Climbing arm for a thrown robot, one on each side, turning about the front axle. Datum: the axle's axis and the hub's mounting face; outward is positive.

- Hub: spigot 18.95 mm across, 3.5 high. Six M3 screws come from behind on a 28 mm circle and reach 6 mm in.
- On the shaft's end lie a 16 mm washer, up to 5.0, and an M3 cap screw, up to 8.0, which is tightened from outside.
- Kerb of 120 mm: the axle lies 60 above the track's sole and the robot's weight 112 behind it. With the track's front on the kerb, the arm must prop the robot from the lower ground, behind its weight.
- Folded back, it stays within 284 mm aft and 60 above and below, and leaves a camera free: 38 x 17 mm, centred 112 from the axis.
- A clutch limits the torque to 13.6 N m, possibly all on one arm.
- Hard landings, -20 to 50 °C. 200 a year.

Length comes first. On the kerb the axis is 180 mm up. With a tip of 24 mm radius, the arm drops 156 mm and must reach more than 112 back: √(156² + 112²) = 192 mm at least. I take 222, which reaches 158 mm back. Folded, it ends at 246 mm.

PA6 bends and recovers when the robot lands on it. At 200 a year I mill it from plate, 9.5 mm thick, with a root of 40 mm radius.

The torque passes through six M3 screws threaded into the plastic: 13.6 / 0.014 / 6 = 162 N each. Their holes are 7.6 mm deep and leave 1.9 mm of skin. A seat 5.2 mm deep takes spigot and washer, and a 6 mm hole lets the screw's head through.

A tapered slot from 70 to 151.5 mm uncovers the camera, and its edge flares by 3 mm to widen the view. The rim is bevelled. A 3 mm groove runs along the arm and round both ends.

The model, in OpenSCAD:

```openscad
// Flipper.

$fn = 180;
eps = 0.01;

COVER_SLOPE = 30;
FLIPPER_X = 125.5;
FLIPPER_T = 9.5;
FLIPPER_L = 222;
FLIPPER_ENDS = [[0, 40], [FLIPPER_L, 24]];  // centre and radius
FLIPPER_BEVEL = 6;
FLIPPER_SLOT = [[89, 19], [136, 15.5]];
FLIPPER_GROOVE_W = 12;
FLIPPER_GROOVE_DEPTH = 3;
FLIPPER_RINGS = [[0, 28.5, 16], [FLIPPER_L, 12.5, 0.3]];  // centre, radius of the ring and of the boss in it
FLIPPER_HOLE = 6;
LEAD_IN = 0.4;
SHAFT_X = 129;
HUB_D = 19;
HUB_PCD = 28;
HUB_SCREWS = 6;
HUB_THREAD = 7.6;
END_WASHER = [3.2, 16, 1.5];
FLIPPER_SEAT = SHAFT_X + END_WASHER[2] + 0.2 - FLIPPER_X;

face = FLIPPER_T;
depth = FLIPPER_GROOVE_DEPTH;
bevel = FLIPPER_BEVEL * tan(COVER_SLOPE);
floor = face - depth;

// Two circles on the x axis, each [centre, radius], and the tangents between them.
// The radii change by grow over the height.
module taper_slot(ends, h, grow = 0) {
    hull()
        for (e = ends)
            translate([e[0], 0, 0])
                cylinder(h = h, r1 = e[1], r2 = e[1] + grow);
}

module body() {
    hull() {
        taper_slot(FLIPPER_ENDS, face - bevel);
        translate([0, 0, face - bevel])
            taper_slot(FLIPPER_ENDS, bevel, -FLIPPER_BEVEL);
    }
}

// the long groove
module groove() {
    w = FLIPPER_GROOVE_W / 2;
    rotate([90, 0, 90])
        linear_extrude(FLIPPER_L)
            polygon([
                [-w - eps, face + eps], [depth - w, floor],
                [w - depth, floor], [w + eps, face + eps]
            ]);
}

// the groove and the rings at its ends, around their bosses
module grooves() {
    difference() {
        union() {
            groove();
            for (r = FLIPPER_RINGS)
                translate([r[0], 0, floor])
                    cylinder(h = depth + eps, r1 = r[1] - depth, r2 = r[1] + eps);
        }
        for (r = FLIPPER_RINGS)
            translate([r[0], 0, floor - eps])
                cylinder(h = depth + 3 * eps, r1 = r[2] + depth + eps, r2 = r[2] - 2 * eps);
    }
}

// uncovers the side camera when the arm is folded
module camera_slot() {
    translate([0, 0, -eps])
        taper_slot(FLIPPER_SLOT, face + 2 * eps);
    translate([0, 0, floor])
        taper_slot(FLIPPER_SLOT, depth + eps, depth + eps);
}

// for the hub and its washer
module seat() {
    rotate_extrude()
        polygon([
            [0, -eps], [HUB_D / 2 + LEAD_IN + eps, -eps], [HUB_D / 2, LEAD_IN],
            [HUB_D / 2, FLIPPER_SEAT], [0, FLIPPER_SEAT]
        ]);
}

module hub_screws() {
    for (i = [0 : HUB_SCREWS - 1])
        rotate([0, 0, i * 360 / HUB_SCREWS])
            translate([HUB_PCD / 2, 0, -eps])
                cylinder(h = HUB_THREAD + eps, d = 3);
}

difference() {
    body();
    grooves();
    camera_slot();
    translate([0, 0, -eps])
        cylinder(h = face + 2 * eps, d = FLIPPER_HOLE);
    seat();
    hub_screws();
}
```
